The arm's half of a gripper coupling, please. z = 0 is the face of the last motor's output bearing.

- Motor: 29.94 mm pilot, 1.9 mm proud; four M4 on a 21 mm circle at 30, 150, 210 and 330°; two 5 mm dowels at 90 and 270°, up to z = 7. A 40 mm dust seal surrounds the output; its holder is 66 mm across and ends at z = 4.4.
- Gripper: seats at z = 32 with a 49.96 mm pilot, 3 mm long. Its face has three 3.1 mm holes, 9.3 mm deep, on a 55.6 mm circle at 0, 110 and 250°. Its 49 mm electronics hang back to z = 14.5.
- Hand collar: M64 × 1.5, threaded from z = 24.5 when home; its skirt reaches back to z = 12.
- Connector: 11 mm body with a 2 mm key at 0° reaching 6.2 mm from the axis, flange seated at z = 10.

Peak torque 70 N m.

The hub is a cup. A 50 mm bore centres the gripper's pilot and gives its electronics 0.5 mm all round; the floor lies at z = 10, where the connector seats. The floor is 8 mm thick and takes the M4 heads.

Torque goes through three hardened 3 mm pins, 70 / (3 × 0.0278) = 0.84 kN each. Their holes are 7 mm deep, so 16 mm pins stand 9 mm. The collar's thread engages only 7.5 mm, so it can't catch until the pins have entered, and their uneven spacing allows one position.

A 40 mm boss, 5 mm high, runs in the dust seal and lifts the 66 mm flange clear of the seal's holder. A relief behind the M64 thread gives the tool its run-out. 6061-T6 is turned, threaded and drilled, then the connector's keyway is broached.

The model, in build123d:

```python
"""Coupling hub."""

from math import cos, hypot, radians, sin
from build123d import *

SLIP = 0.04
LEAD = 0.5  # lead-in chamfer
UNDER, OVER = 0.02, 0.02  # a dowel's hole is reamed under size where it is pressed, and over size where it slides
CLEAR = {2.5: 2.9, 3: 3.4, 4: 4.5, 5: 5.5, 6: 6.6, 8: 9}
MODULE_D = 66
OUT_BEARING = (30, 55, 10)  # crossed roller
HUB_PILOT = 2
OUT_PCD = 21
OUT_ANGLES = (30, 150, 210, 330)
OUT_DOWEL = 5
OUT_DOWEL_ANGLES = (90, 270)
BOSS_D, BOSS_H, WEB = 40, 5, 10  # every link's boss on an output, and where its screw heads bear
TUBE_D = 11
COUPLING_THREAD = 64
COUPLING_FACE = 32
COUPLING_PILOT = 50
KEY_PCD = 55.6
KEY_ANGLES = (0, 110, 250)
KEY_PIN = (3, 16)
KEY_DEEP = 7
CONTACT_KEY = (2, 6.3)
DOWN = (Align.CENTER, Align.CENTER, Align.MAX)


def ring(pcd, angles, centre=(0, 0)):
    return [(centre[0] + pcd / 2 * cos(radians(a)), centre[1] + pcd / 2 * sin(radians(a))) for a in angles]


def turn(*corners):
    """Revolves (radius, z) corners about Z; a third number chamfers that corner."""
    points = []
    for k, (r, z, *cut) in enumerate(corners):
        for other in (corners[k - 1], corners[(k + 1) % len(corners)]) if cut else ():
            share = cut[0] / hypot(other[0] - r, other[1] - z)
            points.append((r + (other[0] - r) * share, 0, z + (other[1] - z) * share))
        if not cut:
            points.append((r, 0, z))
    revolve(Face(Wire.make_polygon(points)), Axis.Z)


def outline(*corners):
    """A flat polygon; a third number rounds that corner."""
    face = Face(Wire.make_polygon([c[:2] for c in corners]))
    for u, v, *radius in corners:
        if radius:
            face = face.fillet_2d(radius[0], [face.vertices().sort_by_distance((u, v, 0))[0]])
    return face


def oblong(u0, u1, v0, v1, radius=0):
    return outline(*[(u, v, radius) if radius else (u, v) for u, v in ((u0, v0), (u1, v0), (u1, v1), (u0, v1))])


def slab(sketch, axis, start, end, mode=Mode.ADD):
    """Extrudes a sketch along an axis; (u, v) is (y, z) for X, (x, z) for Y and (x, y) for Z."""
    plane = {"X": Plane.YZ.offset(start), "Y": Plane.XZ.offset(-start), "Z": Plane.XY.offset(start)}[axis]
    extrude(plane * sketch, end - start, dir=tuple(float(axis == a) for a in "XYZ"), mode=mode)


def on(normal, level, spots=((0, 0),)):
    """Places on a face that looks along +X ... -Z, each with its z pointing out; spots as in slab."""
    axis, sign = "XYZ".index(normal[1]), int(normal[0] + "1")
    return [Plane((*s[:axis], level, *s[axis:]), z_dir=tuple(sign * (k == axis) for k in range(3))).location for s in spots]


def drill(places, d, depth):
    with Locations(*places):
        Cylinder(d / 2, depth, align=DOWN, mode=Mode.SUBTRACT)


def ream(places, d, depth, fit=-UNDER):
    """A blind dowel hole, with the drill's run-out under it."""
    drill(places, d + fit, depth)
    drill(places, d - 0.2, depth + 1.5)


def output_boss(stock=0):
    """Corners of the boss with which a turned link sits on a module's output."""
    pilot, r = OUT_BEARING[0] / 2 - stock, (BOSS_D - SLIP) / 2
    return [(TUBE_D / 2, HUB_PILOT), (pilot, HUB_PILOT), (pilot, -stock, LEAD + 2 * stock), (r, -stock, LEAD + stock), (r, BOSS_H)]


def output_holes(face=Location(), blind=False, stock=0):
    dowels = [face * p for p in on("-Z", -stock, ring(OUT_PCD, OUT_DOWEL_ANGLES))]
    drill([face * p for p in on("-Z", -stock, ring(OUT_PCD, OUT_ANGLES))], CLEAR[4], WEB + stock)
    if blind:
        ream(dowels, OUT_DOWEL, 7.3, OVER)
    else:
        drill(dowels, OUT_DOWEL + (-2 * stock if stock else OVER), WEB + stock)


def contact_keyway(low, high):
    slab(oblong(0, CONTACT_KEY[1], -CONTACT_KEY[0] / 2, CONTACT_KEY[0] / 2), "Z", low, high, Mode.SUBTRACT)


broached = True

r = COUPLING_THREAD / 2
with BuildPart() as hub:
    turn(*output_boss(), (MODULE_D / 2, BOSS_H, LEAD), (MODULE_D / 2, 11), (r - 1.25, 11), (r - 1.25, 15), (r, 15), (r, COUPLING_FACE, 1), (COUPLING_PILOT / 2, COUPLING_FACE, LEAD), (COUPLING_PILOT / 2, WEB), (TUBE_D / 2, WEB))
    output_holes()
    ream(on("+Z", COUPLING_FACE, ring(KEY_PCD, KEY_ANGLES)), KEY_PIN[0], KEY_DEEP)
    if broached:
        contact_keyway(HUB_PILOT, WEB)

result = hub.part
```
